Above a robot cell lies a clear roof sheet, held clear of the frame by eight supports. Four of them stand directly between frame and sheet; design that one.

- Below: the flat top of a steel tube with a 6 mm wall, tapped M6. A threaded stud of M6 × 20 stands 12 mm out of it.
- Above: the underside of the sheet, 85 mm over the tube. An M8 × 20 screw comes down through a 2 mm washer and the 6 mm sheet, whose hole is 10 mm.
- Load per support: 21 N of roof weight, and 38 N sideways when someone pushes the roof.
- It is in plain view, in a dry hall that gets wiped down.
- 600 a year.

A plain round post does this. I turn it from 25 mm 6061-T6 bar, 85 mm long. The diameter gives the sheet a seat well beyond its 10 mm hole, and a wide foot on the tube: 38 N at 85 mm is 3.2 N m, which over the foot's half-width of 11.6 mm inside its chamfer pulls only about 280 N on the stud.

The lower end is tapped M6, 14 deep, for the 12 mm of stud. The upper end is tapped M8, 20 deep, and the screw reaches 12 mm into it. Both holes lie on the axis, so the lathe does everything. The ends have 0.9 mm chamfers. Anodising protects the piece and leaves nothing to flake when it is wiped.

The model, in CadQuery:

```python
"""Long standoff."""

import cadquery as cq

PITCH = {6: 1, 8: 1.25}

ROOF_GAP = 85
STANDOFF_D = 25


def tapped(size, depth):
    """Tapped blind hole with its drill point, from the origin up."""
    pitch = PITCH[size]
    d = round(size - pitch, 1)
    drill_depth = depth + 2 * pitch
    return (
        cq.Workplane("XZ")
        .polyline([
            (0, 0),
            (size / 2, 0),
            (size / 2, depth),
            (d / 2, depth),
            (d / 2, drill_depth),
            (0, drill_depth + 0.3 * d),
        ])
        .close()
        .revolve(360, (0, 0), (0, 1))
    )


height = ROOF_GAP

post = (
    cq.Workplane("XY")
    .circle(STANDOFF_D / 2)
    .extrude(height)
    .edges("%CIRCLE")
    .chamfer(0.9)
    .cut(tapped(6, 14))
    .cut(tapped(8, 20).rotate((0, 0, 0), (1, 0, 0), 180).translate((0, 0, height)))
)

result = post
```
